- Binds the end of a lapped film sleeve on a flat copper busbar, so that the last turn cannot lift or unwind.
- The sleeve measures 5 x 121 outside, with corners of radius 1.5. It ends 50 from the bar's tip.
- The 50 beyond it is a clamped contact and must stay bare.
- Behind the sleeve's end the bar is straight for 15.8 at least; then it bends.
- Neighbouring sleeves run alongside, 7.5 away face to face.
- Hot spot 95 °C in service, with short peaks in a fault. No load but the film's own spring.
- 24,000 pieces a year.

Only the film's free edge has to be held, so a few turns of adhesive polyester tape do the job. They are wound straight onto the sleeve and need no tool or mould.

The tape is 15 wide. That fits within the 15.8 of straight bar, so it lies flat and stays off the bend. Its outer edge is level with the sleeve's end, which leaves the contact bare.

The build-up is 0.25 on every side, following the sleeve's rounded corners, so the outside becomes 5.5 x 121.5. Two taped neighbours still stand 7 apart.

The part in build123d (millimetres):

```python
"""End tape."""

from build123d import *

BAR_H = 120
BAR_T, BAR_R = 4, 1
FILM_T = 0.5  # four layers of half-lapped polyester shrink tape with their adhesive, class B
TAPE_T, TAPE_W = 0.25, 15
STACK_PITCH, SLEEVE_H, SLEEVE_R = BAR_T + 2 * FILM_T, BAR_H + 2 * FILM_T, BAR_R + FILM_T


def wrap_section(thick, high, edge, wall):
    """Section of a film wound round a core of that size."""
    with BuildSketch(mode=Mode.PRIVATE) as section:
        RectangleRounded(thick + 2 * wall, high + 2 * wall, edge + wall)
        RectangleRounded(thick, high, edge, mode=Mode.SUBTRACT)
    return section.sketch


with BuildPart() as tape:
    extrude(Plane.YZ * wrap_section(STACK_PITCH, SLEEVE_H, SLEEVE_R, TAPE_T), TAPE_W / 2, both=True)

result = tape.part
```
